- Closes the gap behind a cast machine bed that stands on a wider cabinet, and must come off without lifting the bed.
- Datum: the middle of the cabinet's rear edge, on its flat top.
- The bed's rear end, a raw casting, is 16.7 ahead of the datum at its foot and leans away by 1.5°.
- Side skirts, 45 high, stand left and right. Their outer faces are 652 apart and they end 16 ahead of the datum.
- Each side skirt has an M4 nut 28 ahead of the datum and 26 up, reached from outside.
- Nothing may stand out past the cabinet's edge.
- Carries no load but a push when the machine is moved.
- 200 a year.

The screws enter from left and right, so the part is a wide U that wraps the ends of both side skirts. Folding it from one sheet leaves no corner to weld. It is DC01, 1.2 thick, laser-cut with two bends.

Inside it measures 652, the skirts' own spacing; the long thin back lets the legs spring on. The back's outer face is 12 ahead of the cabinet's edge, which leaves about 3.5 mm to the raw casting.

The legs are 28 deep. They lap the side skirts by 24, and the screw holes sit 12 from the legs' ends. The holes are 5.5 for M4, because welded skirts and folded legs both vary. The height of 45 continues the side skirts' line. Edges are broken by 0.3, since this part is handled when it comes off.

The part in FreeCAD (millimetres):

```python
"""Rear skirt. The origin is the middle of the back's lower outer edge, 12 ahead of the datum; y points to the rear and z up."""

import math
import FreeCAD as App
import Part
from FreeCAD import Vector

SHEET = 1.2  # thickness of the sheet
EDGE_BREAK = 0.3  # on cut edges that a hand meets
CLEAR = {3: 3.4, 4: 4.5, 5: 5.5, 6: 6.6, 8: 9, 10: 11, 12: 13.5}  # ISO 273 medium
SKIRT_X = 326
SKIRT_H = 45
SKIRT_Y = 429
SKIRT_SCREW = (363, 26)  # the nut, from the side skirt's middle, and up
TAIL_Y, TAIL_D = 808, 28  # rear skirt
RIGHT = Vector(1, 0, 0)
NOSE_X = SKIRT_X + SHEET


def folded_side(x, y, radius):
    """One side of the folded sheet's section: a U from (x, -TAIL_D) round to (-x, -TAIL_D), with its back at y."""
    m = radius * (1 - math.sqrt(0.5))
    a, b = Vector(x, -TAIL_D, 0), Vector(x, y - radius, 0)
    c, d = Vector(x - radius, y, 0), Vector(radius - x, y, 0)
    e, f = Vector(-x, y - radius, 0), Vector(-x, -TAIL_D, 0)
    return [
        Part.LineSegment(a, b).toShape(),
        Part.Arc(b, Vector(x - m, y - m, 0), c).toShape(),
        Part.LineSegment(c, d).toShape(),
        Part.Arc(d, Vector(m - x, y - m, 0), e).toShape(),
        Part.LineSegment(e, f).toShape(),
    ]


def make_rear_skirt(edge=EDGE_BREAK):
    outline = folded_side(NOSE_X, 0, 2 * SHEET) + folded_side(SKIRT_X, -SHEET, SHEET)
    for side in (-1, 1):
        outline.append(Part.LineSegment(Vector(side * NOSE_X, -TAIL_D, 0), Vector(side * SKIRT_X, -TAIL_D, 0)).toShape())
    section = Part.Face(Part.Wire(Part.sortEdges(outline)[0]))
    skirt = section.extrude(Vector(0, 0, SKIRT_H))

    screw = Vector(-NOSE_X, SKIRT_Y + SKIRT_SCREW[0] - TAIL_Y, SKIRT_SCREW[1])
    skirt = skirt.cut(Part.makeCylinder(CLEAR[5] / 2, 2 * NOSE_X, screw, RIGHT))

    # the cut edges on both sides of the sheet; round holes lie under a screw, nut, gland or grommet
    rims = []
    for e in skirt.Edges:
        p = e.CenterOfMass
        on_rim = abs(p.z) < 1e-4 or abs(p.z - SKIRT_H) < 1e-4 or abs(p.y + TAIL_D) < 1e-4
        if on_rim and abs(e.Length - SHEET) > 0.01:
            rims.append(e)
    return skirt.makeChamfer(edge, rims)


result = make_rear_skirt()
Part.show(result)
```
